This is the deck of a four-rotor camera aircraft. Datum: midway between the four rotors, y toward the tail, in mm.

- Four arms are clamped under it, reaching inward from 150 mm short of the rotors at (±163, ±138). M3 screws come up at (±35.2, ±46.8) and (±15.6, ±32.9).
- The inner four enter posts above, as do M3 screws at (±18.25, −103.25) and (±15.5, 102.5). The outer four need threads here, as do four for the boards, on a 30.5 mm square.
- Transmitter: M2 on a 20 mm square about (0, 76.5); it runs hot.
- Capacitor, 12.5 mm across, lying along y from 38 to 58, held by a 2.5 mm tie.
- Camera pivot at y = −86, 17.5 mm above the deck; the lens reaches 17.5 mm forward.

Each rotor lifts with up to 40 N. Inside corners: 1.4 mm radius at least. 5,000 a year.

The deck ties arms, posts and boards together, so it is one flat plate, routed from 3 mm phenolic laminate, which also insulates under the boards.

The body is 45 mm wide. Ears spread it to about 91 mm, to cover the arms' outer screws. The nose is notched back to y = −94, behind the lens, so no plate stands straight before the lens.

Three millimetres of laminate is poor for tapping. The eight threads are pressed-in nuts in square-edged 4.2 mm holes; the clearance holes have a 0.3 mm lead-in below, where screws enter. The capacitor lies on the edges of a 7 mm slot, between two tie slots 2.8 mm wide, the least the cutter allows. A 17 mm vent opens under the transmitter. The front vent is kept clear of the nose's root, where bending is greatest.

Weak spot: I estimate that the waist is overloaded from about 34 N a rotor. It has to be load tested, and needs a stronger laminate for flight.

The part in CadQuery (millimetres):

```python
"""Middle plate. Left and right are as seen from the front."""

import math

import cadquery as cq

MOTOR_X, MOTOR_Y = 163, 138
ARM_ANGLE = 35.5
ROTORS = {  # side in x, side in y, sense (1 is anticlockwise from above), angle of the inner blade
    "front left": (-1, -1, -1, 3),
    "front right": (1, -1, 1, 175),
    "rear right": (1, 1, -1, 176),
    "rear left": (-1, 1, 1, 5),
}
QUARTERS = [rotor[:2] for rotor in ROTORS.values()]
SIDES = (-1, 1)
MIDDLE_T = 3
M3_CLEAR = 3.2
M2_CLEAR = 2.2
LEAD_IN = 0.3  # where a screw or shaft enters a hole
ARM_OUTER_SCREW = 157
ARM_INNER_SCREW = 181
BODY_W = 45
NOSE_X, NOSE_Y, NOSE_EAR = 18.25, -103.25, 4.25
NOSE_NOTCH_Y = -94
TAIL_X, TAIL_Y = 15.5, 102.5
EAR_TIP, EAR_CORNER, WAIST_Y = (46.5, 43.5), (37.5, 56), 21.5
CUTTER_R = 1.4  # least inside corner that the router leaves
DECK_TAIL_Y, DECK_TAIL_W = 114, 24
DECK_VENTS, DECK_VENT_D = (-72, 0), 17  # clear of the nose's root, where it bends most
PRESS_HOLE = 4.2
STACK_PITCH = 30.5
CAP_D = 12.5
CAP_L = 20
CAP_Y = 38
CAP_SLOT_W, TIE_SLOT = 7, (5.5, 2.8)
CAP_TIE_X, CAP_TIE_Y = (CAP_D + TIE_SLOT[1]) / 2, CAP_Y + CAP_L / 2
VTX_Y = 76.5
VTX_PITCH = 20
ARM_PLANE = cq.Plane(
    origin=(MOTOR_X, MOTOR_Y, 0),
    xDir=(math.cos(math.radians(ARM_ANGLE)), math.sin(math.radians(ARM_ANGLE)), 0),
    normal=(0, 0, 1),
)


def on_arm(inward, across=0):
    """x and y of a point of the rear right arm."""
    point = ARM_PLANE.toWorldCoords((-inward, across, 0))
    return point.x, point.y


def four(x, y):
    return [(side * x, end * y) for side, end in QUARTERS]


STACK_HOLES = four(STACK_PITCH / 2, STACK_PITCH / 2)
OUTER_HOLES = four(*on_arm(ARM_OUTER_SCREW))
INNER_HOLES = four(*on_arm(ARM_INNER_SCREW))
NOSE_HOLES = [(side * NOSE_X, NOSE_Y) for side in SIDES]
TAIL_HOLES = [(side * TAIL_X, TAIL_Y) for side in SIDES]
STANDOFFS = INNER_HOLES + NOSE_HOLES + TAIL_HOLES
VTX_HOLES = four(VTX_PITCH / 2, VTX_PITCH / 2)
NOSE_EDGE = [(NOSE_X - NOSE_EAR, NOSE_NOTCH_Y, CUTTER_R), (NOSE_X - NOSE_EAR, NOSE_Y - NOSE_EAR, 4.2), (BODY_W / 2, NOSE_Y - NOSE_EAR, 4.2)]
EAR_EDGE = [(BODY_W / 2, WAIST_Y, 8), (*EAR_TIP, 3), (*EAR_CORNER, 3), (BODY_W / 2, EAR_CORNER[1], 3)]


def outline(corners):
    """A polygon through corners (x, y, radius)."""
    points = [corner[:2] for corner in corners]
    sketch = cq.Sketch().polygon(points + points[:1])
    for x, y, radius in corners:
        sketch.reset().vertices(cq.selectors.NearestToPointSelector((x, y, 0))).fillet(radius)
    return sketch.reset()


def both_sides(corners):
    return corners + [(-x, y, radius) for x, y, radius in reversed(corners)]


def both_ends(corners):
    return [(x, -y, radius) for x, y, radius in reversed(corners)] + corners


plate = (
    cq.Workplane("XY")
    .placeSketch(outline(both_sides([*NOSE_EDGE, *both_ends(EAR_EDGE), (BODY_W / 2, TAIL_Y + 3, 4), (DECK_TAIL_W / 2, DECK_TAIL_Y, 4)])))
    .extrude(MIDDLE_T)
    .pushPoints(STANDOFFS)
    .circle(M3_CLEAR / 2)
    .cutBlind(MIDDLE_T)
    .pushPoints([(x, VTX_Y + y) for x, y in VTX_HOLES])
    .circle(M2_CLEAR / 2)
    .cutBlind(MIDDLE_T)
)
plate = (
    plate.faces("<Z")
    .edges("%CIRCLE")
    .filter(lambda edge: round(2 * edge.radius(), 2) in (M3_CLEAR, M2_CLEAR))
    .chamfer(LEAD_IN)
)
plate = (
    plate.pushPoints(OUTER_HOLES + STACK_HOLES)  # square-edged, as a broaching nut needs
    .circle(PRESS_HOLE / 2)
    .cutBlind(MIDDLE_T)
    .pushPoints([(0, y) for y in (*DECK_VENTS, VTX_Y)])
    .circle(DECK_VENT_D / 2)
    .cutBlind(MIDDLE_T)
)

# the capacitor's cradle and the slots of its tie
cradle = (
    cq.Workplane("XY", origin=(0, CAP_TIE_Y, 0))
    .rect(CAP_SLOT_W, CAP_L + 2)
    .extrude(MIDDLE_T)
    .edges("|Z")
    .fillet(CUTTER_R)
)
plate = (
    plate.cut(cradle)
    .pushPoints([(side * CAP_TIE_X, CAP_TIE_Y) for side in SIDES])
    .slot2D(*TIE_SLOT, angle=90)
    .cutBlind(MIDDLE_T)
)

result = plate
```
